A clutch and a coupling spin at 1,530 r/min just above the deck at the rear of our sprayer, and nobody may touch them. We need a cover for them, 300 a year.

Zero is the deck's top, under the shaft, at the control console's rear wall. The shaft runs rearward at height 99, and the largest rotating part is 124 mm across. The gearbox's rear face lies 20 ahead of the console's rear wall, and on the machine's right this wall is cut away up to height 172. A bearing stand begins 193 behind the console. The belt guard's front wall, 190 behind the console, fits round the cover with an opening 222 wide and 169 high. The deck begins 81 behind the console, and has a drain opening under the coupling, 160 wide and from 125 to 190 behind the console. M6 studs rise from the deck 122 to each side of the shaft, at 125 and 170 behind the console. Three 24 mm hoses cross underneath between 5 and 61 behind the console, and their tops reach height 31.

A dealer takes the cover off to reach the coupling, without disturbing the hoses. It is washed often, and stones may hit it.

A hat-shaped cover, open at both ends, lifts straight off its studs once the belt guard behind it is off. It is 189 mm long and leaves 3 mm to the console and 1 mm to the stand.

The inside is 216 wide and 166 high. The rotating parts reach height 161, so 5 mm remain above them and 46 mm at each side. The 5 mm is tight: nobody should stand on this cover.

Feet 24 mm wide turn outward on the deck, each with two 8 mm holes. The 2 mm of play round an M6 stud takes up the tolerance of the bends.

At the front, both side walls are cut away up to height 36 and back to 85 behind the console. The hoses pass there with 5 mm above them, and the cover comes off over them. Fingers can still get in beside the hoses, so this gap needs a separate plate.

Hands can get in at three more places, which the cover can't close itself. Each is asked of a neighbour's designer, and the clutch must not run until all three are closed. Between gearbox and cover a slot of 23 mm is left, and the clutch turns 46 mm inside it. A hand reaches this slot on the right, where the console's wall is cut away, and on the left from below. A longer cover would close it but couldn't be lifted off, because the console's wall passes 5 mm above it. The gearbox's designer is therefore asked for a bent strip on the gearbox's rear face, 20 mm wide, in line with the cover's two sides and top, with an 8 mm notch for the clutch's cable; it leaves 3 mm to the cover. From below, a hand reaches the coupling through the deck's drain opening, 160 x 65 mm. The deck's designer is asked to put 24 holes of 10 mm in its place, 20 mm apart; the coupling turns 57 mm above them, out of a fingertip's reach. Ahead of the deck the cover has no floor at all, and a hand gets up past the hoses to the clutch. The separate plate at the hoses must therefore be a trough, which is also asked of the deck's designer. It is bolted under the deck's frame and runs below the hoses from gearbox to deck, as wide as the cover, with its floor 44 mm below the deck's top. Its sides rise to the cover and to the gearbox's strip, with notches for the hoses and the valve's cable, and its floor has 10 mm drain holes.

It is laser-cut from 1.2 mm DC01 and bent four times, with 3 mm inside radii.

The model, in build123d:

```python
"""Shaft guard, in the machine's coordinates: x runs to its left, y to the rear, z up. The brief's zero lies at (0, 1645, 369)."""

import math
from build123d import *

TUBE = 40
EDGE_BREAK = 0.3  # brushed onto the cut edges that a hand meets; small pieces are tumbled instead
COVER_T = 1.2
CONSOLE_BACK = 1645
HEAD_Z = (325, 940)
BASE_Y = 1720
DECK_T = 4
DECK_Z = HEAD_Z[0] + TUBE + DECK_T
STAND_Y = (1888, 2012)
GUARD_X = 108
SHAFT_GUARD_Z = 535
STAND_FLANGE = 50
CUT = Mode.SUBTRACT
LEFT = (1, 0, 0)
REAR = (0, 1, 0)
UP = (0, 0, 1)


def contour(points, closed=True):
    """A wire through corners (u, v) or (u, v, radius)."""
    spots, corners, edges = [Vector(*p[:2]) for p in points], [], []
    for k, p in enumerate(points):
        here = spots[k]
        if len(p) < 3 or not p[2]:
            corners.append((here, None, here))
            continue
        a, b = (spots[k - 1] - here).normalized(), (spots[(k + 1) % len(spots)] - here).normalized()
        half = math.acos(a.dot(b)) / 2
        corners.append((here + a * (p[2] / math.tan(half)), here + (a + b).normalized() * (p[2] / math.sin(half) - p[2]), here + b * (p[2] / math.tan(half))))
    for k, (start, middle, end) in enumerate(corners):
        if middle is not None:
            edges.append(Edge.make_three_point_arc(start, middle, end))
        onward = corners[(k + 1) % len(corners)][0]
        if (closed or k + 1 < len(corners)) and (onward - end).length > 1e-6:
            edges.append(Edge.make_line(end, onward))
    return Wire(edges)


def shifted(points, by, closed=True):
    """The same corners moved to the left of their way round, with concentric radii."""
    spots, out = [Vector(*p[:2]) for p in points], []
    for k, p in enumerate(points):
        a, b = (spots[k] - spots[k - 1]).normalized(), (spots[(k + 1) % len(spots)] - spots[k]).normalized()
        if not closed:
            a, b = (b if k == 0 else a), (a if k == len(points) - 1 else b)
        q = spots[k] + Vector(-a.Y - b.Y, a.X + b.X) * (by / (1 + a.dot(b)))
        out.append((q.X, q.Y, p[2] - math.copysign(1, a.cross(b).Z) * by if len(p) > 2 and p[2] else 0))
    return out


def folded(points, t, r=None):
    """The section of a bent sheet that lies to the left of the line through points; r is the inside radius, unless a corner has its own."""
    line = [points[0]]
    for a, b, c in zip(points, points[1:], points[2:]):
        to_left = (b[0] - a[0]) * (c[1] - b[1]) > (b[1] - a[1]) * (c[0] - b[0])
        line.append((*b[:2], (b[2] if len(b) > 2 else r) + t * to_left))
    line.append(points[-1])
    return line + shifted(line, t, closed=False)[::-1]


def rect(u0, u1, v0, v1, r=0):
    return [(u0, v0, r), (u1, v0, r), (u1, v1, r), (u0, v1, r)]


def symmetric(half):
    return [*half, *[(-p[0], *p[1:]) for p in half[::-1]]]


def sketch(points, axis="Z", at=0):
    """A face square to the axis; its corners are (y, z), (x, z) or (x, y)."""
    plane = {"X": Plane.YZ.offset(at), "Y": Plane.XZ.offset(-at), "Z": Plane.XY.offset(at)}[axis]
    return plane * Face(contour(points))


def prism(points, axis, start, end, mode=Mode.ADD):
    extrude(sketch(points, axis, min(start, end)), abs(end - start), dir={"X": LEFT, "Y": REAR, "Z": UP}[axis], mode=mode)


def windows(outlines, axis, start, end):
    extrude([sketch(points, axis, start) for points in outlines], end - start, dir={"X": LEFT, "Y": REAR, "Z": UP}[axis], mode=CUT)


def on_axis(axis, along, u, v):
    return {"X": (along, u, v), "Y": (u, along, v), "Z": (u, v, along)}[axis]


def cylinder(d, start, end):
    way = Vector(end) - Vector(start)
    return Solid.make_cylinder(d / 2, way.length, Plane(start, z_dir=way))


def boss(d, axis, start, end, *spots, mode=Mode.ADD):
    add([cylinder(d, on_axis(axis, start, *p), on_axis(axis, end, *p)) for p in spots or [(0, 0)]], mode=mode)


def holes(d, axis, start, end, *spots):
    boss(d, axis, start, end, *spots, mode=CUT)


def grid(us, vs):
    return [(u, v) for u in us for v in vs]


def break_edges(piece, t):
    """Chamfers the outline and the openings on both faces of a sheet. Holes for fasteners keep their square edges."""
    normals = {}
    for face in piece.faces():
        for edge in face.edges():
            normals.setdefault(edge, []).append(face.normal_at(edge.position_at(0.5)))
    square = [edge for edge, pair in normals.items() if pair[0].dot(pair[-1]) < 0.5 and abs(edge.length - t) > 0.01]
    chamfer([edge for edge in square if not edge.is_closed or edge.radius > 10], min(EDGE_BREAK, t / 4))


SHAFT_GUARD_STUDS = grid((-122, 122), (1770, 1815))
broken = True

with BuildPart() as piece:
    prism(folded(symmetric([(-GUARD_X - 24, DECK_Z), (-GUARD_X, DECK_Z), (-GUARD_X, SHAFT_GUARD_Z)]), COVER_T, 3), "Y", CONSOLE_BACK + 3, STAND_Y[0] - STAND_FLANGE - 1)
    windows([rect(1400, BASE_Y + 10, 300, 405, 8)], "X", -140, 140)  # three hoses pass under here
    holes(8, "Z", DECK_Z, DECK_Z + COVER_T, *SHAFT_GUARD_STUDS)
    if broken:
        break_edges(piece, COVER_T)

result = piece.part
```
